One of two hinged blades on a drone rotor that turns anticlockwise, seen from above. The blades swing out by themselves and fold back for transport.

- The pivot, parallel to the shaft, is 18 mm from it. Datum: the pivot, with the blade outwards along x.
- It turns on a fixed 6 mm steel bush between two flat 13 mm washers, whose faces are 6 mm apart. A wave spring under the lower washer gives way to small differences in the blade's thickness.
- The hub's middle bar has flat sides 9 mm from the pivot. The blade must fold 90 degrees either way and come to rest against it.
- The pair gives 50 N of lift for at most 1.3 N m at 4,700 rpm.
- The next rotor's axis is 574 mm away, so the tip stays within 280 mm of the shaft.
- The two blades of a rotor must balance.
- Stones, grass and careless hands; blades are replaced often.
- 16,000 a year.

Replaceable blades with a twisted, cambered shape are work for a mould. PA6-GF30 is stiff enough and takes knocks better than a brittle plastic.

The tip lies 248.5 mm from the pivot, which makes a 533 mm rotor. Seen from above, the blade is widest, 49.5 mm, about 90 mm out. Pitch falls from 20 degrees near the root to 7 at the tip, because the outer blade moves faster. Thickness falls from 5.4 to 1.6 mm, which keeps mass near the hub. By my estimate a pair reaches the lift at 1.3 N m; a thrust stand has to confirm it.

At full speed I expect a pull of nearly 1 kN. The eye is 16 mm across and 6 mm thick, with a 6.1 mm hole, so 59 mm² carries it at about 16 MPa.

Beyond the eye the neck is 18 mm wide, so its flat side meets the hub's bar at exactly 90 degrees. The hole is reamed after moulding, with the tip against a stop, so that all blades track alike. Then they are paired by weight and by moment about the pivot, both within 0.2%, because blades of equal weight can still pull unequally.

The part in build123d (millimetres):

```python
"""Blade CCW."""

import functools
from math import radians, sqrt, tan
from build123d import *

DOWN = (0, 0, -1)
DRAFT = 1
PIVOT_R = 18
HUB_BAR = (18, 30)
ROOT_T, ROOT_R, ROOT_L, ROOT_HOLE = 6, 8, 16, 6.1
BLADE_EDGE = 0.9
BLADE_ROWS = (  # from the pivot, leading edge, trailing edge, thickness, pitch angle, camber; a pair gives 51 N for 1.3 N m at 4,700 rpm
    (8.5, 8, -8, 5, 0, 0), (20, 8.5, -8.5, 5.4, 2, 0), (34, 11, -15, 5.4, 12, 0.6), (50, 15.5, -27, 4.8, 20, 1.8), (68, 17, -32, 4.4, 20, 2.4),
    (90, 17.5, -32, 4.1, 16.5, 2.5), (114, 17, -29.5, 3.6, 13.5, 2.4), (140, 16, -26.5, 3.2, 11.5, 2.2), (167, 14, -23.5, 2.8, 10, 1.9),
    (194, 11.5, -20.5, 2.4, 9, 1.6), (221, 8, -17, 2, 8, 1.2), (248.5, 2, -12, 1.6, 7, 0.5),
)
BASE = (Align.CENTER, Align.CENTER, Align.MIN)


def slope(degrees):
    return tan(radians(degrees))


def peg(at, along, d, length, mode=Mode.ADD, end_d=None):
    """A cylinder, or a cone that ends at end_d, on the part that is being built."""
    with Locations(Plane(at, z_dir=along)):
        if end_d is None:
            Cylinder(d / 2, length, align=BASE, mode=mode)
        else:
            Cone(d / 2, end_d / 2, length, align=BASE, mode=mode)


def bore(at, along, d, length, end_d=None):
    peg(at, along, d, length, Mode.SUBTRACT, end_d)


def hole(at, along, d, depth, **thread):
    """A drilled hole, depth to the end of its full diameter; tap and tap_depth give it a thread."""
    return {"at": at, "along": along, "d": d, "depth": depth, **thread}


def drill(holes):
    for h in holes:
        bore(h["at"], h["along"], h["d"], h["depth"])
        bore(Vector(h["at"]) + Vector(h["along"]) * h["depth"], h["along"], h["d"], 0.3 * h["d"], 0)
        if "tap" in h:
            bore(h["at"], h["along"], h["tap"], h["tap_depth"])


def camber_point(row, hand, share, face=0):
    """A point of a blade's section, share of the chord behind its leading edge: on its back (1), camber line (0) or face (-1)."""
    x, leading, trailing, thickness, pitch, camber = row
    y = leading + (trailing - leading) * share
    half = (thickness - BLADE_EDGE / 3) * 1.3 * sqrt(share) * (1 - share) + BLADE_EDGE / 2 * share
    return (x, hand * y, y * slope(pitch) + 4 * camber * share * (1 - share) + face * half)


def blade_section(row):
    shares = (1, 0.72, 0.47, 0.27, 0.12, 0.03)
    points = [Vector(camber_point(row, 1, share, face)) for face, run in ((1, shares), (0, (0,)), (-1, shares[::-1])) for share in run]
    skin = Edge.make_spline(points, parameters=list(range(len(points))))
    return Face(Wire([skin, Edge.make_line(points[-1], points[0])]))


BLADE_HOLES = [hole((0, 0, ROOT_T / 2), DOWN, ROOT_HOLE, ROOT_T + 2)]


@functools.cache
def make_blade_ccw(drilled=True):
    neck = PIVOT_R - HUB_BAR[0] / 2  # lies against the hub's bar when the blade is folded
    with BuildPart() as piece:
        with BuildSketch():
            Circle(ROOT_R)
            Polygon((0, -ROOT_R), (ROOT_R, -neck), (ROOT_L, -neck), (ROOT_L, neck), (ROOT_R, neck), (0, ROOT_R), align=None)
        extrude(amount=ROOT_T / 2, both=True, taper=DRAFT)
        loft([blade_section(row) for row in BLADE_ROWS])
        if drilled:
            drill(BLADE_HOLES)
    return piece.part


result = make_blade_ccw()
```
